The motion sensor on a small aircraft's circuit board is upset by rotors turning at 320 to 470 Hz, so the board needs soft mounts at its four corners. Each mount slides sideways into an open eye in the 0.8 mm board, 3.8 mm in diameter with a 2.8 mm mouth, and then drops over a 2.8 mm post. On the post it is trapped between a shoulder 0.7 mm below the board and a plate 1.4 mm above it. A battery cushion pushes the board upwards with about 1.25 N at each corner. The yearly need is 160,000.

The mount must squeeze through a mouth 1 mm narrower than its neck and stay soft afterwards, which suits moulded silicone. It is a spool: a 3.8 mm neck that fills the eye, a 2.8 mm bore for the post, and 4.8 mm flanges that overlap the board by 0.5 mm round the eye.

Both flanges are made taller than their gaps, 0.83 mm for 0.7 and 1.67 mm for 1.4, so each is squeezed by 16 %. The board then cannot rattle. The taller flange is on top, where the cushion's push goes: 1.25 N on at most 6.7 mm² is about 0.2 MPa. The outer rims are rounded by 0.3 mm.

CAD program (build123d, mm):

```python
"""Grommet, with z = 0 on the post's shoulder. Drawn free: its flanges stand into the shoulder and the plate above."""

from build123d import *

SHOULDER_Z = 24.6
POST_D = 2.8
BOARD_Z = 25.3
BOARD_T = 0.8
BOARD_TOP = BOARD_Z + BOARD_T
EAR_HOLE = 3.8
GROMMET_D, GROMMET_TOP, GROMMET_SQUEEZE = 4.8, 27.5, 0.16  # each flange is squeezed by this share of its height

low, high = BOARD_Z - SHOULDER_Z, BOARD_TOP - SHOULDER_Z
foot, top = low - low / (1 - GROMMET_SQUEEZE), high + (GROMMET_TOP - BOARD_TOP) / (1 - GROMMET_SQUEEZE)
with BuildPart() as grommet:
    with BuildSketch(Plane.XZ) as section:
        Polygon((POST_D / 2, foot), (GROMMET_D / 2, foot), (GROMMET_D / 2, low), (EAR_HOLE / 2, low), (EAR_HOLE / 2, high), (GROMMET_D / 2, high),
                (GROMMET_D / 2, top), (POST_D / 2, top), align=None)
        fillet(section.vertices().group_by(Axis.X)[-1].sort_by(Axis.Y)[::3], 0.3)
    revolve(axis=Axis.Z)

result = grommet.part
```
